- Holds a small vise down on a slotted aluminium table and keeps it square to the slot.
- Slot: mouth 8.5 mm wide, lips 4.5 thick, chamber below 17.5 wide and 5 high.
- The vise's body is 51 mm long and 13 thick. Measured along the slot from its front face, a 4 mm dowel stands at 7 and reaches 5.5 below the table's top; an M4 × 20 countersunk screw at 20 reaches 7 below it.
- The screw is tightened to 2 N m, again and again, as the vise is moved.
- The nut slides in from the slot's end and must stay under the vise.
- Needed: 400 a year.

The thread is used every time the vise moves, so I make the nut of mild steel, not aluminium. It is milled as a plain T and blackened.

The foot is 15 wide and 4 high, which leaves 1 mm of height in the chamber. The tongue is 8 wide, with 0.25 a side in the mouth, and 3.5 high, so it stays 1 mm below the table and the screw can pull the vise down hard. Foot and tongue give the M4 thread 7.5 mm, of which the screw fills 6.

At 2 N m the screw pulls about 2 / (0.2 × 0.004) = 2,500 N. The shoulders bear on 2 × 3.25 × 27 = 175 mm² of lip, so 14 MPa, which aluminium stands.

The length of 27 also sets the angle: 0.5 mm of play over 27 is about 1°. A 4.2 mm hole takes the dowel, 13 from the screw, so vise and nut can twist only 0.1 / 13, or 0.4°, against each other. Together that leaves the vise up to 1.5° out of square, or 1.3 mm over its 51. Nut and dowel only bring it near: it must be set with a square before the screw is tightened.

The model, in CadQuery:

```python
"""T-nut. Its shoulders bear under the lips of the slot at z = 0."""

import cadquery as cq

PIN_D = 4
SLOT_TOP = 8.5
SLOT_W = 17.5
SLOT_LIP = 4.5
VISE_PIN_Y = 7
VISE_SCREW_Y = 20

T_NUT = (VISE_PIN_Y - 7, VISE_SCREW_Y + 7)
LENGTH = T_NUT[1] - T_NUT[0]

base = cq.Workplane("XY", origin=(0, T_NUT[0], -4)).box(
    SLOT_W - 2 * 1.25, LENGTH, 4, centered=(True, False, False)
)
neck = cq.Workplane("XY", origin=(0, T_NUT[0], 0)).box(
    SLOT_TOP - 2 * 0.25, LENGTH, SLOT_LIP - 1, centered=(True, False, False)
)

nut = (
    base.union(neck)
    .copyWorkplane(cq.Workplane("XY", origin=(0, 0, SLOT_LIP - 1)))
    .pushPoints([(0, VISE_SCREW_Y)])
    .hole(4)  # tapped M4
    .copyWorkplane(cq.Workplane("XY", origin=(0, 0, SLOT_LIP - 1)))
    .pushPoints([(0, VISE_PIN_Y)])
    .hole(PIN_D + 0.2)
)

result = nut
```
